- Link between the first two joints of a robot arm. Datum: where their axes cross; z up along the first, y along the second.
- Below, the first joint's output: a spigot of 91.98 mm, its face at z = −201. Eight M5 threads in its rim, 11.25° either side of the diagonals and 5.4 mm under the face, slope by 15° toward the gear and swing 2.06° sideways, their outer ends toward the x axis. A 3 mm pin stands 14 mm proud at 0° on a 77 mm circle. The fixed base ends at z = −215; the lip of its face seal rubs on the link's underside, on a circle of about 105 mm.
- The second joint's drive enters from +y: 110 mm round, its flange resting at y = 34, twelve M4 screws on a 102 mm circle. Under the flange the 5.5 mm head of a key screw stands 3 mm proud, at x = 44.2, z = −25.5. The upper arm turns beyond y = 59; a face seal, 115 mm round and seated 3 mm deep in the link, closes the gap. The drive's boards and cables reach y = −52 and need access from there.
- A removable cover parts from the link at y = −20, above z = −88, with a 1 mm seam for foam on the link's side. Its M3 screws are at x, z = ±43, 30; ±52, −17; ±44, −54.
- The column passes a 111 mm ring at z = −200.
- Either joint peaks at 204 N m. IP54. 1,000 a year.

Two drives at right angles and a cable way between them call for a hollow, flowing body. I sand-cast it in A356-T6 round one core, since a thousand a year won't carry a die.

The column is 108 mm wide at its foot, which clears the ring, and narrows to about 94. There the 3.3 mm wall sees 204,000 / (π/4 × 90.7² × 3.3) = 10 MPa in bending.

The rear opening is weaker, because force crowds into its lower corners. A bead 8 mm thick and 13 mm wide runs under the rim from the lowest two screw lugs round that end.

The foot is a 92 H6 bore, 13 mm long, with a 4 mm ledge. The ledge on the spigot's face sets the height. The sloping screws have flat seats and play in their holes, so they pull the link down without locating it.

The second drive sits in a solid collar, on an 8 mm ledge drilled for steel inserts.

The model, in build123d:

```python
"""Shoulder housing."""

import math
from dataclasses import dataclass
from functools import cache
from itertools import accumulate
from build123d import *

SHOULDER_HEIGHT = 355  # J2 over the underside of the fixed base
BASE_WALL = 3.3
JOINT_GAP = 1
SEAM_GAP = 1
SPIGOT_PLAY = 0.02  # a link's skirt slides onto its torque sensor, as H6 on g6
EDGE = 0.4  # lead-in chamfer
SIDE_FACE = 58  # the mouths of J2, J3 and J5, from the arm's middle plane
PITCH = {2: 0.4, 2.5: 0.45, 3: 0.5, 4: 0.7, 5: 0.8, 6: 1, 8: 1}  # M8 is the fine thread of panel fittings
TAP_DRILL = {2: 1.6, 2.5: 2.05, 3: 2.5, 4: 3.3, 5: 4.2, 6: 5, 8: 7}
CLEARANCE = {2: 2.4, 2.5: 2.9, 3: 3.4, 4: 4.5, 5: 5.5, 6: 6.6, 8: 9}
HEAD_D = {2: 3.8, 2.5: 4.5, 3: 5.5, 4: 7, 5: 8.5, 6: 10}  # ISO 4762
RECESS_D = {3: 6, 5: 10}  # for the heads of ISO 7380
BASE_HEIGHT = 140
SHOULDER = (
    (54, -214, -54, -214, 0, 54, 0, 0),
    (53, -190, -53, -190, 0, 53, 0, 0),
    (49.5, -155, -49.5, -155, 0, 49.5, 0, 0),
    (47, -122, -48, -115, 0, 47, 0, 0),
    (47, -95, -53, -72, 0, 48.5, 0.02, 0),
    (48, -78, -60, -28, 0, 54, 0.08, 0),
    (49.5, -70, -59, 17, 0, 58.5, 0.13, 0),
    (51, -66, -38, 50, 0, 60.5, 0.1, 0),
    (53, -63, -6, 60, 0, 61, 0.03, 0),
    (55, -61.5, 27, 61, 0, 61, 0, 0),
    (SIDE_FACE, -61, SIDE_FACE, 61, 0, 61, 0, 0),
)


@dataclass(frozen=True)
class Cover:
    """A cover that is cut from a link's skin, and comes off along y."""

    skin: tuple
    side: int  # the way it comes off
    turn: float  # its middle line, turned about y
    edge: tuple  # its parting seen from the side: y, z, corner radius
    screws: tuple  # x, y of the pad, z, and the way to the nearest wall
    free: int = 0  # how many of the first bosses stand free of the wall
    notched: bool = False  # the other screws lie in open notches, for a steep wall would end in a feather edge over a round recess
    beaded: bool = False  # the link has a bead under its rim, round the opening's corners


SHOULDER_COVER = Cover(
    SHOULDER, -1, 0, ((-20, 130, 0), (-20, -88, 22), (-140, -112, 0)),
    ((43, -20, 30, 35), (-43, -20, 30, 145), (52, -20, -17, -8), (-52, -20, -17, 188), (44, -20, -54, -10), (-44, -20, -54, 190)), beaded=True,
)
LUG_D = 10
LUG_H = 12
BEAD_T, BEAD_W = 8, 14  # a rim's bead, from the skin and from the parting
QUARTERS = (0, 90, 180, 270)
DIAGONALS = (45, 135, 225, 315)
BEARING_W = 7
SPRING_H, SPRING_LIP = 1.5, 1
NECK_H = 5
DRAW_ANGLE = 15  # a link's radial screws slope, and so draw it down on the sensor's face
DRAW_SWING = math.degrees(math.asin(math.tan(math.radians(DRAW_ANGLE)) ** 2)) / 2  # they stand square to each other in pairs, which share an angle plate
TUBE_WALL = 1
BOARD_T = 1.6
BOARD_POST = 4
NOTCH_ANGLES = (215, 325)
PROBE_LEAD = 2.2
HUB_H = 4
ENCODER_GAP = 2  # from the rings to the reader's board
CARRIER_FLOOR = 3


@dataclass(frozen=True)
class Core:
    """Shaft, bearings, brake, encoders, carrier and board; gear sizes 20 and 25 share the large set."""

    name: str
    tube_d: float
    bore: float  # of the motor shaft
    seal_d: float
    front: tuple  # bearing: bore, outside
    rear: tuple
    hub: tuple
    stack: float  # length of the stator's iron
    winding: float  # overhang of the winding at each end
    shaft_top: float
    nose: tuple  # the shaft's end, under its seal and in the wave generator; the seal's outside
    cam_screw: float
    cam_web: float  # the wave generator, under its screws' heads
    shaft_material: str
    brake_d: float
    brake_h: float
    brake_pcd: float
    brake_screw: float
    encoder_d: float
    lead_hole: float
    post_pcd: float
    carrier_d: float
    board_d: float
    pad: tuple  # the thermal pad: length, width
    bridge_y: float  # the row of MOSFETs over it
    cable_d: float  # a core of the trunk that leaves this joint
    phase_d: float

    tube_bore = property(lambda c: c.tube_d - 2 * TUBE_WALL)
    iron_top = property(lambda c: -BEARING_W - 1 - c.winding)
    floor = property(lambda c: c.iron_top - c.stack - c.winding - 1)
    back = property(lambda c: c.floor - BEARING_W - SPRING_H - SPRING_LIP)
    rear_face = property(lambda c: Pos(0, 0, c.back) * Rot(180, 0, 0))
    magnet_seat = property(lambda c: c.rear[0] + 3)
    tail_d = property(lambda c: c.rear[0] - 0.5)
    tail_flats = property(lambda c: c.rear[0] - 2)
    ring_seat = property(lambda c: c.rear[0] - 3)
    cam_pcd = property(lambda c: (c.nose[0] + c.seal_d) / 2)
    cam_screw_length = property(lambda c: c.cam_web + 5)
    carrier_bore = property(lambda c: c.brake_d + 1)
    floor_r = property(lambda c: c.carrier_bore / 2 - 0.8)
    lead_r = property(lambda c: (c.carrier_bore + c.lead_hole) / 2 + 0.1)
    probe = property(lambda c: c.rear_face * Rot(0, 0, NOTCH_ANGLES[0]) * Pos(c.carrier_bore / 2 + 1.2, 0, 0))
    bead = property(lambda c: c.probe * Pos(0, 0, c.back - c.floor - 0.3) * Rot(0, 45, 0) * Pos(0, 0, -PROBE_LEAD))
    reader_pcd = property(lambda c: c.encoder_d + 6.5)
    pad_y = property(lambda c: c.hub[1] / 2 + 2.5 + c.pad[1] / 2)
    # heights over the motor's rear face
    shoulder = property(lambda c: c.brake_h + 0.5)
    tail_h = property(lambda c: c.shoulder + HUB_H)
    track = property(lambda c: c.tail_h + 2.5)
    tube_end = property(lambda c: c.track + HUB_H)
    hub_bearing = property(lambda c: c.tube_end + 1)
    reader = property(lambda c: c.track + ENCODER_GAP)
    deck = property(lambda c: c.reader + BOARD_T + CARRIER_FLOOR)
    board = property(lambda c: c.deck + BOARD_POST)


LARGE = Core("large", tube_d=15, bore=19, seal_d=21, front=(30, 42), rear=(25, 37), hub=(15, 21), stack=16, winding=5, shaft_top=20,
             nose=(30, 37), cam_screw=2.5, cam_web=3,
             shaft_material="alloy steel 42CrMo4", brake_d=54, brake_h=16, brake_pcd=47, brake_screw=25, encoder_d=40, lead_hole=5,
             post_pcd=62, carrier_d=68, board_d=70, pad=(32, 8), bridge_y=20.5, cable_d=2.3, phase_d=2)


@dataclass(frozen=True)
class Size:
    """A joint size, named after the hat-type strain wave gear that it is built round."""

    name: str
    core: Core
    gear_d: float
    ring_h: float
    gear_h: float
    spline_d: float
    flex_d: float
    pilot_d: float
    outer_pcd: float
    inner_pcd: float
    screw: float
    count: int
    spline_count: int
    mount_length: float
    gear_screw_length: float
    sensor_screw_length: float
    plate_t: float
    flange_t: float
    seat_d: float
    seat_t: float
    insert: tuple  # the threaded inserts of a deep seat: outside thread, its pitch, drill
    key_screw: float
    stator_d: float
    stator_bore: float
    housing_d: float
    sensor_d: float
    head_d: float  # the spigot of the next link
    o_rings: tuple  # their bores: under the flexspline's brim, on the circular spline
    floor_t: float
    head_t: float
    link_screw: float
    pin: float
    pin_length: float
    pin_pcd: float
    radial: tuple  # angles of the next link's screws round the spigot
    radial_z: float
    radial_screw: tuple  # its length, and how much of that lies in the link
    axial: tuple  # angles of a web's screws
    ratio: int
    rated: float
    peak: float

    pitch = property(lambda s: 360 / s.count)
    angles = property(lambda s: [(k + 0.5) * s.pitch for k in range(s.count)])
    spline_angles = property(lambda s: s.angles if s.spline_count == s.count else [k * 360 / s.spline_count for k in range(s.spline_count)])
    output_angles = property(lambda s: [a for a in s.spline_angles if a not in QUARTERS])  # four of sixteen give way to the link's screws
    seat = property(lambda s: -s.plate_t - s.flange_t)
    spigot_d = property(lambda s: s.head_d - SPIGOT_PLAY if s.radial else s.head_d)
    neck_r = property(lambda s: (s.inner_pcd - HEAD_D[s.screw]) / 2 - 0.75)
    neck_z = property(lambda s: s.gear_h + s.floor_t)
    head_z = property(lambda s: s.neck_z + NECK_H)
    top = property(lambda s: s.head_z + s.head_t)
    head_room = property(lambda s: max(s.core.shaft_top + s.core.cam_web + s.core.cam_screw + 1 - s.gear_h, 0))  # over the cam's screws
    pin_proud = property(lambda s: s.pin_length - PIN_SEAT)
    gear_screw_z = property(lambda s: s.seat + 0.5 + s.gear_screw_length)
    pin_angle = property(lambda s: 0 if s.axial else 11)


def in_pairs(angles, spread):
    return tuple(a + side * spread for a in angles for side in (-1, 1))


SIZE25 = Size("25", LARGE, gear_d=110, ring_h=22, gear_h=34, spline_d=85, flex_d=63, pilot_d=88, outer_pcd=102, inner_pcd=77,
              screw=4, count=12, spline_count=16, mount_length=40, gear_screw_length=25, sensor_screw_length=20, plate_t=4, flange_t=5,
              seat_d=92, seat_t=8, insert=(6.5, 0.75, 6.1), key_screw=3, stator_d=76, stator_bore=48, housing_d=82,
              sensor_d=92, head_d=92, o_rings=(92, 68), floor_t=4, head_t=11, link_screw=5, pin=3, pin_length=20, pin_pcd=77,
              radial=in_pairs(DIAGONALS, 11.25), radial_z=48.6, radial_screw=(12, 5), axial=in_pairs(QUARTERS, 9.5), ratio=120, rated=87, peak=204)
PIN_SEAT = 6
SEAL_SEAT = 2.5
SEAL_DEPTH = 3
SKIRT_LEDGE = 4  # it lies on the sensor's face
SIDEWAYS = Rot(-90, 0, 0)
J1_IN_BASE = Pos(0, 0, 100)
J1_IN_SHOULDER = Pos(0, 0, -SHOULDER_HEIGHT) * J1_IN_BASE
J2_IN_SHOULDER = J2_IN_ARM = Pos(0, 43, 0) * SIDEWAYS
MOUTH1 = BASE_HEIGHT - J1_IN_BASE.position.Z
MOUTH2 = SIDE_FACE - J2_IN_SHOULDER.position.Y


@dataclass(frozen=True)
class Holes:
    """Like holes; each goes down -z from its place. kind: drill, flat (flat-bottomed), mill (a plunged end mill), ream or tap."""

    name: str
    places: list
    d: float
    depth: float
    kind: str = "drill"
    through: bool = False
    above: float = 0  # how far over its place the metal may begin
    sink: float = 0  # diameter of a countersink at its place

    drill_d = property(lambda h: TAP_DRILL[h.d] if h.kind == "tap" else round(h.d - 0.2, 1) if h.kind == "ream" else h.d)
    run_out = property(lambda h: 0 if h.through else 3 * PITCH[h.d] if h.kind == "tap" else 1 if h.kind == "ream" else 0)


def on_circle(pcd, angles, z=0, at=Pos(), flip=False):
    """Places on a pitch circle that look along +z, or -z if flipped."""
    return [at * Rot(0, 0, a) * Pos(pcd / 2, 0, z) * Rot(180 * flip, 0, 0) for a in angles]


def on_rim(r, angles, z, at=Pos()):
    """Places round a rim that look outward."""
    return [at * Rot(0, 0, a) * Pos(r, 0, z) * Rot(0, 90, 0) for a in angles]


def half_section(points):
    """The sketch of a turned shape from (radius, z) corners."""
    with BuildSketch(Plane.XZ) as sketch:
        with BuildLine():
            Polyline(*points, close=True)
        make_face()
    return sketch.sketch


def turned(points, at=Pos()):
    """A solid of revolution, to add or to cut with."""
    return Solid.revolve(half_section(points).face(), 360, Axis.Z).moved(at)


def ring(bore, outside, z0, z1):
    """Corners of a plain ring or disc."""
    return [(bore / 2, z0), (outside / 2, z0), (outside / 2, z1), (bore / 2, z1)]


def drill(*patterns):
    """Cuts hole patterns in the part that is being built."""
    for h in patterns:
        r, pilot, end = h.d / 2, h.drill_d / 2, h.depth + h.run_out
        mouth = [(h.sink / 2 + h.above, h.above), (r, r - h.sink / 2)] if h.sink else [(r, h.above)]
        points = [(0, h.above), *mouth, (r, -h.depth)]
        if h.run_out:
            points += [(pilot, -h.depth), (pilot, -end)]
        points.append((0, -end if h.through or h.kind in ("flat", "mill") else -end - 0.6 * pilot))
        tool = turned(points)
        add([tool.moved(at) for at in h.places], mode=Mode.SUBTRACT)


def faired(rows, wall=0, count=25):
    """Rows at even steps on splines through the given ones, set in by a wall's thickness."""
    run = [0, *accumulate(math.dist(a[:2], b[:2]) + math.dist(a[2:4], b[2:4]) for a, b in zip(rows, rows[1:]))]
    curves = [Edge.make_spline([Vector(v, s) for v, s in zip(column, run)], parameters=run).geom_adaptor() for column in zip(*rows)]
    out = []
    for k in range(count):
        s = run[-1] * k / (count - 1)
        row, rate = [c.Value(s).X() for c in curves], [c.DN(s, 1).X() for c in curves]
        across = Vector(row[2] - row[0], row[3] - row[1])
        for i, inward in ((0, across), (2, -across)):
            normal = Vector(rate[i + 1], -rate[i]).normalized()
            normal *= math.copysign(1, normal.dot(inward)) * wall
            row[i], row[i + 1] = row[i] + normal.X, row[i + 1] + normal.Y
        row[5] -= wall
        out.append(row)
    return out


@cache
def skin(rows, wall=0):
    """A link's flowing body, lofted through its sections; with a wall, the room inside it."""
    round_arc, sections = 0.552, []  # the handle length at which a cubic follows a quarter ellipse
    for y0, z0, y1, z1, x, half, fuller, swing in faired(rows, wall):
        middle = Vector(x, (y0 + y1) / 2, (z0 + z1) / 2)
        u, v = (way.rotate(Axis.Y, swing) for way in (Vector(0, y0 - y1, z0 - z1) / 2, Vector(half, 0, 0)))
        quarters = ((u, v, round_arc), (v, -u, round_arc + fuller), (-u, -v, round_arc + fuller), (-v, u, round_arc))
        sections.append(Wire([Edge.make_bezier(*(middle + p for p in (a, a + b * f, b + a * f, b))) for a, b, f in quarters]))
    return Solid.make_loft(sections)


def key_place(s, at=Pos(), flip=True):
    """The head of a screw under the housing's flange clocks the cartridge in its seat."""
    return on_circle(s.outer_pcd, [s.pitch], s.seat, at, flip)


def on_spigot(s, at=Pos(), lift=0):
    """Places of the screws that slope down into a sensor's head."""
    return [p * Rot(DRAW_SWING * (-1) ** (k // 2), -DRAW_ANGLE, 0) * Pos(0, 0, lift) for k, p in enumerate(on_rim(s.head_d / 2, s.radial, s.radial_z, at))]


@dataclass(frozen=True)
class Seat:
    """A machined bore: (radius, z) corners from its face inward, and the cast collar (radius, z0, z1) that it is cut in."""

    at: Location
    bore: list
    collars: list
    outside: float  # radius of its face
    bored: bool = False  # its first stretch is finished with a boring head


def cartridge_seat(s, at, mouth, outside):
    bore, ledge, end = s.gear_d / 2, s.seat_d / 2, s.seat - s.seat_t
    rabbet, floor = bore + SEAL_SEAT, mouth - SEAL_DEPTH
    corners = [(rabbet + EDGE, mouth), (rabbet, mouth - EDGE), (rabbet, floor), (bore, floor), (bore, s.seat), (ledge, s.seat), (ledge, end - 1)]
    collars = [(outside, end, -s.plate_t), (outside, floor - 3, mouth + 5)] if mouth > s.gear_h else [(outside, end, mouth + 5)]  # a deep seat is cored out
    return Seat(at, corners, collars, outside)


def cartridge_holes(s, at):
    """No tap reaches the ledge of a deep seat: it is drilled wider, for steel inserts that cut their own thread."""
    ledge = on_circle(s.outer_pcd, s.angles, s.seat, at)
    screws = Holes("cartridge inserts", ledge, s.insert[2], s.seat_t, through=True) if s.insert else Holes("cartridge screws", ledge, s.screw, s.seat_t, "tap", True)
    return [screws, Holes("cartridge key", key_place(s, at, flip=False), HEAD_D[s.key_screw] + 0.2, s.key_screw + 0.5)]


def skirt_seat(s, at, mouth, outside):
    """A close bore on a torque sensor's spigot, and a ledge on its face, which alone sets the link along the axis."""
    face, bore, ledge, end = mouth + JOINT_GAP, s.head_d / 2, s.pin_pcd / 2 - 3, s.top + SKIRT_LEDGE
    corners = [(bore + EDGE, face), (bore, face + EDGE), (bore, s.top), (ledge, s.top), (ledge, end + 1)]
    return Seat(at, corners, [(outside + 2, face - 5, end)], outside, bored=True)


def skirt_holes(s, at, outside, ledge=True):
    """The screws have flat seats and play in their holes, so they pull without locating."""
    grip, recess = s.radial_screw[1], RECESS_D[s.link_screw]
    sunk = outside - s.head_d / 2 - grip + recess / 4
    return [Holes("recesses", on_spigot(s, at, grip + sunk), recess, sunk, "flat"),
            Holes("radial screws", on_spigot(s, at, grip), CLEARANCE[s.link_screw], grip + 1, through=True),
            Holes("output pin", on_circle(s.pin_pcd, [s.pin_angle], s.top, at, True), s.pin + 0.2, (SKIRT_LEDGE if ledge else s.pin_proud) + 0.5, through=ledge)]


def cover_outline(cover, gap):
    """The cover's side of its parting, seen from the side; gap moves the parting into the link."""
    (y0, z0, _), (y1, z1, radius), (y2, z2, _) = cover.edge
    dy, dz = -cover.side * gap, gap * math.copysign(1, z1 - z0)
    outline = Face(Wire.make_polygon([(-150, y0 + dy, z0), (-150, y1 + dy, z1 + dz), (-150, y2, z2 + dz), (-150, y2, z0)]))
    return outline.fillet_2d(radius + gap, [outline.vertices().sort_by_distance((-150, y1, z1))[0]])


def cover_side(cover, gap=0):
    return Solid.extrude(cover_outline(cover, gap), (300, 0, 0)).moved(Rot(0, cover.turn, 0))


def cover_pads(cover, lift=0):
    """Where the cover's screws pass its parting: z the way it comes off, x toward the nearest wall."""
    ways = [(Vector(x, y, z), Vector(1, 0, 0).rotate(Axis.Y, -a)) for x, y, z, a in cover.screws]
    return [Rot(0, cover.turn, 0) * Plane(at, x_dir=way, z_dir=(0, cover.side, 0)).location * Pos(0, 0, lift) for at, way in ways]


def lug(d, z0, z1, taper=0, reach=18):
    """A round-nosed rib from a screw to the wall."""
    with BuildPart() as rib:
        with BuildSketch(Plane.XY.offset(z0)):
            with Locations((reach / 2, 0)):
                SlotCenterToCenter(reach, d)
        extrude(amount=z1 - z0, taper=taper)
    return rib.part


def cover_lugs(cover):
    return [at * lug(LUG_D, -LUG_H, 14) for at in cover_pads(cover)]


def rim_bead(cover):
    """Runs from the last two lugs round the end of the opening, whose corners take J1's torque when the arm is stretched out"""
    lugs = sum(z for _, _, z, _ in cover.screws[-2:]) / 2
    onward = Plane((0, 0, lugs), z_dir=(0, 0, cover.edge[1][1] - lugs))
    return cover_side(cover, BEAD_W).split(onward) - skin(cover.skin, BEAD_T)


def cover_holes(cover):
    return [Holes("cover screws", cover_pads(cover, -SEAM_GAP), 3, 6.5, "tap")]


@dataclass
class Casting:
    outside: Solid
    inside: Solid
    seats: list
    holes: list
    covers: tuple = ()
    lugs: tuple = ()
    recesses: tuple = ()
    dishes: tuple = ()

    def room(self):
        """The cored hollow, less the collars of the seats and the lugs."""
        room = self.inside
        for bead in (rim_bead(cover) for cover in self.covers if cover.beaded):
            room = room.cut(bead)
        for seat in self.seats:
            for r, z0, z1 in seat.collars:
                room = room.cut(turned(ring(0, 2 * r, z0, z1), seat.at * Rot(0, 0, 10)))
        for rib in (*self.lugs, *(rib for cover in self.covers for rib in cover_lugs(cover))):
            room = room.cut(rib)
        for dish in self.dishes:
            room = room.fuse(dish)
        return room


def shoulder_casting():
    foot, mouth = SHOULDER[0][5], SHOULDER[-1][5]
    seats = [cartridge_seat(SIZE25, J2_IN_SHOULDER, MOUTH2, mouth), skirt_seat(SIZE25, J1_IN_SHOULDER, MOUTH1, foot)]
    holes = [*cartridge_holes(SIZE25, J2_IN_SHOULDER), *skirt_holes(SIZE25, J1_IN_SHOULDER, foot), *cover_holes(SHOULDER_COVER)]
    return Casting(skin(SHOULDER), skin(SHOULDER, BASE_WALL), seats, holes, (SHOULDER_COVER,))


casting = shoulder_casting()

with BuildPart() as link:
    add(casting.outside)
    for cover in casting.covers:
        add(cover_side(cover, SEAM_GAP), mode=Mode.SUBTRACT)
    add(casting.room(), mode=Mode.SUBTRACT)
    for seat in casting.seats:
        add(turned([(0, seat.bore[0][1]), *seat.bore, (0, seat.bore[-1][1])], seat.at), mode=Mode.SUBTRACT)
    for recess in casting.recesses:
        add(recess, mode=Mode.SUBTRACT)
    drill(*casting.holes)

result = link.part
```
